- Joins a robot arm's base to the top of a narrower lifting column. Datum: the common vertical axis.
- Below: column top 131 mm square, four M10 threads 20 mm deep at (±46, ±46).
- Above: the robot's round foot, 190 mm across, bearing on a flat ring from 57 mm radius outward. Nothing may stand up under it except the dowels.
- Robot screws: four M8 x 20 on a 170 mm circle at 0, 90, 180 and 270°. 10 mm of each goes into this part.
- Two 8 mm dowels, pressed in here, on the same circle at 150 and 330°.
- An emergency stop bends the joint with up to 570 N m.
- Needed: 2,000 a year, for indoor use.

The robot's screws pull 85 mm from the axis, but the column's screws hold the plate down only 46 mm out. At 570 N m the farthest M8 pulls about 2 kN on that 39 mm lever. In 12 mm plate, the 70 mm between two countersinks would see about 47 MPa if they took it alone.

Steel suits this: the M8 threads are short, 10 mm of engagement, and they get reused whenever the arm comes off. Twelve millimetres also takes the whole thread.

The column's screws lie under the robot's bearing ring, so they are M10 countersunk, flush with the top. The plate is 192 mm square, 1 mm beyond the robot's foot on each side, with R14 corners. The outline is laser cut. Threads and dowel holes are made in one jig so that they agree, and a 0.5 mm chamfer breaks the edges.

The model, in build123d:

```python
"""Head plate."""

from math import cos, radians, sin
from build123d import *

CLEARANCE = {3: 3.4, 4: 4.5, 5: 5.5, 6: 6.6, 8: 9, 10: 11}
SUNK_HEAD = 2.24  # ISO 10642 head, in diameters
PIN_GRIP = 0.03
BASE_BOLTS = 85
BASE_DOWEL = 8
BASE_DOWELS = (150, 330)
EDGE_BREAK = 0.5
HEAD, HEAD_CORNER, HEAD_T = 192, 14, 12
HEAD_BOLTS = 46


def polar(r, angle, z=0):
    return (r * cos(radians(angle)), r * sin(radians(angle)), z)


def corners(x, y, z=0):
    return [(x, y, z), (-x, y, z), (-x, -y, z), (x, -y, z)]


with BuildPart() as head:
    with BuildSketch():
        RectangleRounded(HEAD, HEAD, HEAD_CORNER)
    extrude(amount=HEAD_T)
    chamfer(head.edges().filter_by(Plane.XY), EDGE_BREAK)
    with Locations(*corners(HEAD_BOLTS, HEAD_BOLTS, HEAD_T)):
        CounterSinkHole(CLEARANCE[10] / 2, SUNK_HEAD * 5, counter_sink_angle=90)
    with PolarLocations(BASE_BOLTS, 4):
        Hole(4)
    with Locations(*[polar(BASE_BOLTS, a) for a in BASE_DOWELS]):
        Hole((BASE_DOWEL - PIN_GRIP) / 2)

result = head.part
```
